Needed: the body of a direct-drive turntable motor with an upright axis. Heights are from the bearing's upper face, down negative.

- Crossed roller bearing, 140 outside and 18 high, with eight M5 screws on a 127 circle.
- Stator, 142 across, from -37 to -149, bonded in. Its back has a 6.1 hole, 2.5 deep, at mid-height for a pin. Its windings rise to -31. Peak torque is 112 N m, and it mustn't turn if the bond fails.
- Seal ring on top at +2, and pedestal below at -130, which holds the stator's last stretch. Each has six M4 screws on a 151 circle and is 160 across.
- Motor lead out at the front, beside the windings, 12 left of centre.
- Terminal cover in front, M3 at -58 and -106.

It carries about 550 N of bed and part. 15 a year.

Bearing and stator must share one axis, so this is a turned part in 6061, bored from both ends and 160 outside.

From above, a 140 seat takes the bearing, which rests on a 12 mm web. The web holds its eight M5 threads and has a 116 bore. Below it, a 138 space clears the windings and ends in a shoulder that stops the stator at -37.

The stator's bore is 142.3, which leaves 0.15 all round for adhesive. Only the first 5 mm are bored close, to 142.04, so that this land centres the iron while the glue sets. At 112 N m the bond carries about 0.04 MPa. An M6 screw through the back wall at the stator's mid-height pins it should the bond let go.

Six M4 threads in each end take seal ring and pedestal. A 9 hole in front lets the lead out, above two M3 threads for the terminal cover.

The part in FreeCAD (millimetres):

```python
"""C housing."""

import FreeCAD as App
import Part
from FreeCAD import Vector
from math import cos, hypot, radians, sin

Y = Vector(0, 1, 0)
Z = Vector(0, 0, 1)
PITCH = {2: 0.4, 2.5: 0.45, 3: 0.5, 4: 0.7, 5: 0.8, 6: 1, 8: 1.25, 12: 1.75, 20: 2.5}  # ISO metric coarse
LEAD_IN = 0.5  # chamfer on bores, spigots and shaft ends
BOND = 0.04


def ring_of(count, diameter, z, start=0):
    """The points of a bolt circle."""
    return [(diameter / 2 * cos(radians(start + k * 360 / count)), diameter / 2 * sin(radians(start + k * 360 / count)), z) for k in range(count)]


LEAD_HOLE = 9
MOTOR_D = 160
BEARING_START = 22.5
GLUE_GAP = 0.15
STATOR_LAND = 5
STATOR_PIN = 6
C_TOP = 2
C_BOLT_CIRCLE = 151
C_BOTTOM = -130  # the housing ends where the boring bar does, and the pedestal takes the stator's lower end
C_BEARING = dict(bore=70, outer=140, wide=18, inner_circle=82, outer_circle=127, pitch=105, flange=100)
C_MOTOR = dict(outer=142, gap=114, bore=65, stack=112, coil=6, top=-37, slots=36, poles=42)
C_WEB = 12
C_WEB_BORE = 116
TERMINAL_SCREWS = (-106, -58)
C_LEAD = (-12, -35.5)
OVERRUN = 1  # drills start this far outside the surface


def drill(shape, points, way, d, depth):
    return shape.cut([Part.makeCylinder(d / 2, depth + OVERRUN, Vector(*p) - way * OVERRUN, way) for p in points])


def tap(shape, points, way, size, depth):
    """Blind threads, drilled three pitches deeper."""
    shape = drill(shape, points, way, size, depth)
    return drill(shape, points, way, round(size - PITCH[size], 1), depth + 3 * PITCH[size])


def chamfered(profile):
    """A profile of (r, z) points, in which (r, z, c) stands for a corner with a chamfer c."""
    points = []
    for k, p in enumerate(profile):
        for q in (profile[k - 1], profile[(k + 1) % len(profile)]) if len(p) > 2 else ():
            share = p[2] / hypot(q[0] - p[0], q[1] - p[1])
            points.append((p[0] + (q[0] - p[0]) * share, p[1] + (q[1] - p[1]) * share))
        if len(p) == 2:
            points.append(p)
    return points


def turned(profile):
    points = [Vector(r, 0, z) for r, z in chamfered(profile)]
    half = Part.Face(Part.makePolygon(points + points[:1]))
    return half.revolve(Vector(0, 0, 0), Z, 360)


def bearing_bolts(bearing, ring, z):
    return ring_of(8, bearing[ring + "_circle"], z, BEARING_START)


def housing_profile(bearing, motor, web, web_bore, top, bottom):
    """Bearing seat, web, room for the windings and the stator's seat, from the top."""
    seat, room, land, stator = bearing["outer"] / 2, motor["outer"] / 2 - 2, (motor["outer"] + BOND) / 2, motor["outer"] / 2 + GLUE_GAP
    floor = -bearing["wide"]
    return [(seat, top, LEAD_IN), (MOTOR_D / 2, top, LEAD_IN), (MOTOR_D / 2, bottom, LEAD_IN), (stator, bottom, LEAD_IN), (stator, motor["top"] - STATOR_LAND - 1), (land, motor["top"] - STATOR_LAND),
            (land, motor["top"]), (room, motor["top"]), (room, floor - web), (web_bore / 2, floor - web), (web_bore / 2, floor, LEAD_IN), (seat, floor)]


def stator_pin(motor, y):
    """The point so far from the axis on the line of the screw that pins a stator."""
    return 0, y, motor["top"] - motor["stack"] / 2


C_HOUSING_PROFILE = housing_profile(C_BEARING, C_MOTOR, C_WEB, C_WEB_BORE, C_TOP, C_BOTTOM)

housing = turned(C_HOUSING_PROFILE)
housing = drill(housing, bearing_bolts(C_BEARING, "outer", -C_BEARING["wide"]), -Z, 5, C_WEB)
housing = tap(housing, ring_of(6, C_BOLT_CIRCLE, C_TOP), -Z, 4, 8)
housing = tap(housing, ring_of(6, C_BOLT_CIRCLE, C_BOTTOM), Z, 4, 12.5)
housing = drill(housing, [(C_LEAD[0], -MOTOR_D / 2, C_LEAD[1])], Y, LEAD_HOLE, 15)
housing = drill(housing, [stator_pin(C_MOTOR, MOTOR_D / 2)], -Y, STATOR_PIN, (MOTOR_D - C_MOTOR["outer"]) / 2 + 1)
housing = tap(housing, [(0, -MOTOR_D / 2, z) for z in TERMINAL_SCREWS], Y, 3, 5.5)

result = housing
Part.show(result)
```
